The front bearing of a servo motor fixes the shaft lengthwise. Its outer ring sits in an aluminium hub and must be held there from behind.
- Bearing: 32 mm across, its outer ring standing 0.2 mm out of the hub's face
- Keep-out: the bearing's shields and inner ring and the turning shaft fill the middle, up to 27 mm across.
- Hub: 46 mm across, with four M3 threads, 8 deep, evenly spaced on a 39 mm circle
- Load: 150 N rearward at peak, at 90 °C. The hot seat loosens, so the ring must also be kept from creeping round.
- Room: 60 mm across and 6 mm behind the hub's face, screw heads included
- Quantity: 1,500 a year

The ring stands out of its seat, so a flat plate across the hub touches only the ring, and the screws' whole pull goes into clamping it. At 0.7 Nm each M3 screw gives about 0.7 / (0.2 × 0.003) = 1.2 kN. Four of them far exceed the 150 N and hold the ring by friction when the seat opens.

A flat ring suits laser cutting. It is 3 mm S355, zinc plated. With pan heads of 2.4 mm it takes up 5.6 mm behind the hub.

The 28 mm bore clears the shields and still laps 2 mm over the outer ring all round. The outside is 50 mm across, which leaves 3.8 mm of steel beyond each 3.4 mm screw hole.

An M3 × 10 screw reaches 6.8 mm into the hub, short of the thread's end.

The part in CadQuery (millimetres):

```python
"""Bearing retainer."""

import cadquery as cq

RETAINER_D, RETAINER_BORE, RETAINER_T, RETAINER_PCD, RETAINER_HOLE = 50, 28, 3, 39, 3.4

retainer = (
    cq.Workplane("XY")
    .circle(RETAINER_D / 2)
    .circle(RETAINER_BORE / 2)
    .extrude(RETAINER_T)
    .faces(">Z")
    .workplane(origin=(0, 0, RETAINER_T))
    .polarArray(RETAINER_PCD / 2, 0, 360, 4)
    .hole(RETAINER_HOLE)
)

result = retainer
```
